Two hydraulic cylinders raise the digging tool of an underwater crawler. Each one's fixed end hangs on a pin between two 8 mm steel plates, 60 mm apart, with reamed 20 mm holes. Zero is the outer face of the first plate, and depth runs inward.

The cylinder's eye is 25 mm wide, has a bronze bush for a 20 mm pin, and is centred at 38 mm. It swings about 18 degrees. The pin must neither turn nor creep out: a 4 mm thick keeper plate is screwed flat on the zero face and reaches 4 mm into the pin's outline. The bush has to be greased from outside, through an M8 x 1 nipple. The cylinder's relief setting allows 16 kN. The pin spends its life in silty water. We use 120 a year.

The load decides the steel. Each plate takes 8 kN, and with the eye's pressure spread over 25 mm the moment in the middle is 8 x 27.75 = 222 N m. There the pin is weakened by its own grease drilling, 7 mm along the axis and 3 mm out to the bush, and sees about 350 MPa. Mild steel would bend, so I take 42CrMo4, nickel-plated against the water.

It is turned to 19.92 mm, so it slides into the reamed holes by hand. It is 89 mm long: 76 through the plates, 1 beyond, and a 12 mm head outside. A milled slot in the head, 4.4 mm wide and 4 mm deep, takes the keeper, which stops both turning and creeping.

The nipple's thread is in the head's end, where a grease gun reaches it, and the cross hole comes out at 38 mm, the middle of the bush. Both ends have 1 mm chamfers to lead it in.

CAD program (CadQuery, mm):

```python
"""Base pin. z = 0 is the outer face of the first plate, and z points outward to the head, so the brief's depths are negative here."""

import cadquery as cq

M8_FINE = (8, 1)  # diameter, pitch
TOWER_GAP = 60
TOWER_T = 8
PIN_D = 20
PIN_PLAY = 0.08
KEEPER_T = 4
KEEPER_BITE = 4

PIN_HEAD, KEEPER_SLOT = 12, (-0.2, KEEPER_T + 0.2)  # the head stands out beside the keeper
GREASE_HOLE, NIPPLE_TAP = 3, 8  # from a nipple in the head to the middle of the bush
d = PIN_D
grip = TOWER_GAP + 2 * TOWER_T
tap_drill = M8_FINE[0] - M8_FINE[1]  # diameter less pitch
drill_end = -grip / 2 - 2

pin = (
    cq.Workplane("XY", origin=(0, 0, -grip - 1))
    .circle((d - PIN_PLAY) / 2)
    .extrude(PIN_HEAD + grip + 1)
    .faces("<Z or >Z")
    .edges()
    .chamfer(1)
)

keeper_slot = cq.Workplane("XY", origin=(0, KEEPER_BITE - 3 * d / 2, KEEPER_SLOT[0])).box(
    d, d, KEEPER_SLOT[1] - KEEPER_SLOT[0], centered=(True, False, False)
)

# Blind hole that ends in the drill's point, opened out for the nipple's thread
nipple_hole = (
    cq.Workplane("XZ")
    .polyline(
        [
            (0, PIN_HEAD),
            (M8_FINE[0] / 2, PIN_HEAD),
            (M8_FINE[0] / 2, PIN_HEAD - NIPPLE_TAP),
            (tap_drill / 2, PIN_HEAD - NIPPLE_TAP),
            (tap_drill / 2, drill_end),
            (0, drill_end - 0.3 * tap_drill),
        ]
    )
    .close()
    .revolve(360, (0, 0, 0), (0, 1, 0))
)

grease_hole = cq.Workplane("YZ", origin=(0, 0, -grip / 2)).circle(GREASE_HOLE / 2).extrude(d / 2)

result = pin.cut(keeper_slot).cut(nipple_hole).cut(grease_hole)
```
